The plastic links of a toy-sized robot's track need a hinge pin. There are 92 in each robot, so 276,000 a year.

What it fits, measured from the track's inner edge:
- a knuckle from 0 to 4 mm with a 1.19 mm bore, where the pin must hold itself;
- four more knuckles of the same link, bored 1.3 mm, out to 45 mm;
- between them, the next link's knuckles, bored 1.45 mm, which turn on the pin;
- a counterbore 2.1 mm wide and 0.6 mm deep at the outer edge.

It goes in from the outer edge and must stop at the right depth. Nothing may stand out on either side. A pupil must be able to push it out with a thin punch to change a link. The track pulls 11 N at most. It works dry, indoors.

I make it as a headed wire. A plain cut wire would have no stop, and heading forms one quickly in numbers like these. C10C steel is soft enough to head cold, and strength isn't the issue: even with the full 11 N on one section, shear is 11 / 1.13 mm² = 10 MPa.

The shank is 1.2 mm, which is 0.01 mm over the innermost bore and free in all the others. It therefore slides in easily until the last few millimetres, where a knurl near the tip, left out of the model, bites into the plastic. The head, 2 mm wide and 0.6 mm high, fills the counterbore and ends flush with the track's edge.

A 44 mm shank leaves its tip 0.4 mm inside the inner edge, where a punch can find it. A 0.25 mm chamfer leads the tip through nine knuckles in a row.

CAD program (build123d, mm):

```python
"""Track pin. z = 0 is the underside of its head, 44.4 mm from the track's inner edge; the tip points to -z, toward that edge."""

from build123d import *

UP = (Align.CENTER, Align.CENTER, Align.MIN)
DOWN = (Align.CENTER, Align.CENTER, Align.MAX)
PIN_D, PIN_L, PIN_POINT, PIN_HEAD_D, PIN_HEAD_H = 1.2, 44, 0.25, 2, 0.6

with BuildPart() as pin:
    Cylinder(PIN_HEAD_D / 2, PIN_HEAD_H, align=UP)
    Cylinder(PIN_D / 2, PIN_L, align=DOWN)
    chamfer(pin.edges().group_by(Axis.Z)[0], PIN_POINT)

result = pin.part
```
